A hollow shaft turns the wrist of a painting robot, with a peak of 75 N m. We need its rear end piece, 40 a year.

z = 0 is the rear face of the rear bearing; forward is positive.
- Bearing 60 × 78 × 10, angular contact, at z 0 to 10; its partner sits at the shaft's front. The pair is preloaded from here.
- Seal lip for Ø60 between z 14 and 22.
- Gear hub, bore 60, z −18 to 0, with two opposite keys 6 × 6 × 14.
- Standard lock nut M60 × 2, 11 wide, behind the hub. It has its own locking insert, so the shaft needs no groove for a lock washer.
- Shaft tube 55 × 3, starting at z 37.
- A second shaft, Ø35, turns inside. Its bearing 35 × 47 × 7 starts at z −19, with a 2.5 mm spring in front. Its gear's hub, Ø47, reaches in to z −20, and the gear's face is at z −34.

Grease inside; seats must run true with the shaft's front end.

Torque is small for this diameter: 75 N m gives under 10 MPa even at the key seats. Concentric seats and room for the inner shaft set the shape.

It is turned from S355, which welds well to the tube. A 25 mm spigot enters the tube, and the seats are ground after welding, in line with the front end.

Outside, one 60 mm diameter serves nut, gear, bearing and seal. It has no shoulder: the nut pushes the gear hub, the hub pushes the bearing's inner ring, and that preloads the pair. A 57 mm undercut separates the thread from the key seats. Two opposite keys share the torque, never quite evenly, at up to about 85 MPa.

Inside, a 49 mm mouth clears the second gear's hub by 1 mm all round. A 47 mm seat, 9.5 mm long, follows for the inner bearing and its spring. Then a 42 mm bore leaves the second shaft free. The rear face stops 4 mm short of that shaft's gear.

CAD program (build123d, mm):

```python
"""Outer end. z points forward, as in the brief, but the rear face of the rear bearing lies at z = 168."""

from build123d import *

PX = (1, 0, 0)
PZ = (0, 0, 1)
WELD_GAP = 0.1  # spigots in tubes
LARGE_KEY = (6, 6, 14)
KEY_PAIR = (0, 180)
KEY_DEPTH = {5: 3, 6: 3.5, 10: 5}  # in the shaft
GEARCASE_NOSE = 190
MIDDLE_SPRING = 2.5
HUB_ROOM = (49, 11)
SOCKET = 25  # how far tubes and their ends overlap; each weldment is straightened, and then its seats are ground in line
OUTER_END_Z = 138
OUTER_END_FRONT = 205
OUTER_KEY_Z = 160.2
OUTER_SEAT, OUTER_LAND = OUTER_END_Z + HUB_ROOM[1], GEARCASE_NOSE + 2
OUTER_END = [(HUB_ROOM[0], OUTER_END_Z, 0.5), (60, OUTER_END_Z, 1.5), (60, 149), (57, 149), (57, 153), (60, 153), (60, OUTER_LAND, 1), (55, OUTER_LAND), (55, OUTER_END_FRONT),
             (49 - WELD_GAP, OUTER_END_FRONT), (49 - WELD_GAP, OUTER_END_FRONT + SOCKET, 1), (42, OUTER_END_FRONT + SOCKET), (42, OUTER_SEAT + 7 + MIDDLE_SPRING),
             (47, OUTER_SEAT + 7 + MIDDLE_SPRING), (47, OUTER_SEAT, 0.3), (HUB_ROOM[0], OUTER_SEAT)]


def corners(outline):
    """A turned outline as points (radius, z), with its chamfers cut."""
    points, out = [Vector(row[0] / 2, row[1]) for row in outline], []
    for k, (row, p) in enumerate(zip(outline, points)):
        neighbours = (points[k - 1], points[(k + 1) % len(points)])
        out += [p + (q - p).normalized() * row[2] for q in neighbours] if len(row) > 2 else [p]
    return [(p.X, p.Y) for p in out]


def outline_face(points, plane=Plane.XY):
    with BuildSketch(plane, mode=Mode.PRIVATE) as sketch:
        with BuildLine():
            Polyline(*points, close=True)
        make_face()
    return sketch.sketch


def turned(outline):
    with BuildPart(mode=Mode.PRIVATE) as body:
        revolve(outline_face(corners(outline), Plane.XZ), Axis.Z)
    return body.part


def toward(at, z_dir, x_dir=None):
    return Plane(origin=at, x_dir=x_dir, z_dir=z_dir).location


def drill(*patterns):
    """Cuts hole patterns into the part that is being built."""
    for h in patterns:
        wide, lift = h.thread or h.ream, h.sink[1] if h.sink else 0
        rows = [(0, -lift)] + ([(h.sink[0], -lift), (h.sink[0], 0)] if h.sink else [])
        rows += [(wide, 0), (wide, h.deep), (h.d, h.deep)] if wide else [(h.d, 0)]
        tool = turned(rows + [(h.d, h.depth), (0, h.depth + 0.3 * h.d)])
        add([toward(p, h.along) * tool for p in h.at], mode=Mode.SUBTRACT)


def key_shape(key, d, z, height=None):
    """A parallel key on the +x side of a shaft, or with a greater height its seat."""
    width, high, length = key
    with BuildPart(mode=Mode.PRIVATE) as body:
        with BuildSketch(Plane(origin=(d / 2 - KEY_DEPTH[width], 0, z), x_dir=PZ, z_dir=PX)):
            SlotOverall(length, width)
        extrude(amount=height or high)
    return body.part


def keyed_shaft(outline, key, d, stations, *patterns):
    with BuildPart() as shaft:
        add(turned(outline))
        add([Rot(0, 0, angle) * key_shape(key, d, z, 10) for z in stations for angle in KEY_PAIR], mode=Mode.SUBTRACT)
        drill(*patterns)
    return shaft.part


result = keyed_shaft(OUTER_END, LARGE_KEY, 60, [OUTER_KEY_Z])
```
